On a sampler, a flat ribbon from the moving head comes down onto the top of a beam. There it must be held, turned to the rear and led down into a housing.
- Ribbon: 15 ways, 19 mm wide, 1.3 mm thick, arriving from the right; it is folded flat to turn.
- Datum: midway between two M2.5 threads in the beam, 12 mm ahead of it and 12 mm behind. The ribbon's centre line passes through the datum.
- The opening down into the housing runs from 2.5 to 24.5 mm left of the datum, and from 15.5 to 23.5 mm behind it.
- A lid leaves a notch 50.6 mm wide that ends 22.8 mm behind the datum. The beam's front edge is 15.5 mm ahead.
- The head passes 8 mm above the beam.
- Foam strips, 1.2 mm thick, may line the grip.

Height decides the section. The fold doubles the ribbon to 2.6 mm, so the passage is 3 mm high. A 2 mm roof makes the piece 5 mm, and a button head adds 1.4, which keeps 1.6 mm under the passing head.

The passage is milled into the underside as an L, 20 mm wide. It enters from the right, turns to the rear and ends over the opening, closed by a back wall of 1.2 mm. Where the ribbon enters there is 1.7 mm of height left over, and two foam strips squeezed into it grip without cutting the insulation. Both screws stand just outside the passage, with 0.5 mm of metal between, so they pull down on either side of the ribbon.

Outside it is 50 by 38 mm and fills the lid's notch with 0.3 mm of gap. Aluminium 6061-T6 keeps the thin roof stiff.

CAD program (OpenSCAD, mm):

```openscad
// Ribbon clamp. Under it the head's ribbon turns to the rear, and down into the housing.

$fn = 96;
eps = 0.01;

SIDES = [-1, 1];
CLEAR = 2.9;  // clearance hole, M2.5
BEAM_Y = [12, 43];
BEAM_Z = [101, 203];
RIBBON_Y = 27.5;
CLAMP_X = 25;
CLAMP_BACK = 50;
CLAMP_H = 5;
CLAMP_ROOM = 3;
CLAMP_WAY = 10;
CLAMP_TURN_X = -13.5;
CLAMP_WALL = 1.2;
CLAMP_ROUND = 2.2;
CLAMP_SCREWS = [for (s = SIDES) [0, RIBBON_Y + s * 12]];
CLAMP_AT = [0, RIBBON_Y, BEAM_Z[1]];

function about(half, middle = 0) = [middle - half, middle + half];

// Rounds the outer and the inner corners.
module rounded(r) {
    offset(r = r) offset(delta = -r)
        offset(r = -r) offset(delta = r)
            children();
}

// The ribbon's way: in from the right, then to the rear.
module way() {
    y = about(CLAMP_WAY, RIBBON_Y);
    x = about(CLAMP_WAY, CLAMP_TURN_X);
    back = CLAMP_BACK - CLAMP_WALL;
    open = CLAMP_X + CLAMP_ROUND + 1;  // the mouth's rounded corners stay outside the clamp

    rounded(CLAMP_ROUND)
        polygon([
            [open, y[0]], [open, y[1]],
            [x[1], y[1]], [x[1], back], [x[0], back], [x[0], y[0]]
        ]);
}

module clamp() {
    difference() {
        translate([-CLAMP_X, BEAM_Y[0], BEAM_Z[1]])
            cube([2 * CLAMP_X, CLAMP_BACK - BEAM_Y[0], CLAMP_H]);

        translate([0, 0, BEAM_Z[1] - eps])
            linear_extrude(CLAMP_ROOM + eps)
                way();

        for (p = CLAMP_SCREWS)
            translate([p[0], p[1], BEAM_Z[1] - eps])
                cylinder(d = CLEAR, h = CLAMP_H + 2 * eps);
    }
}

translate(-CLAMP_AT)
    clamp();
```
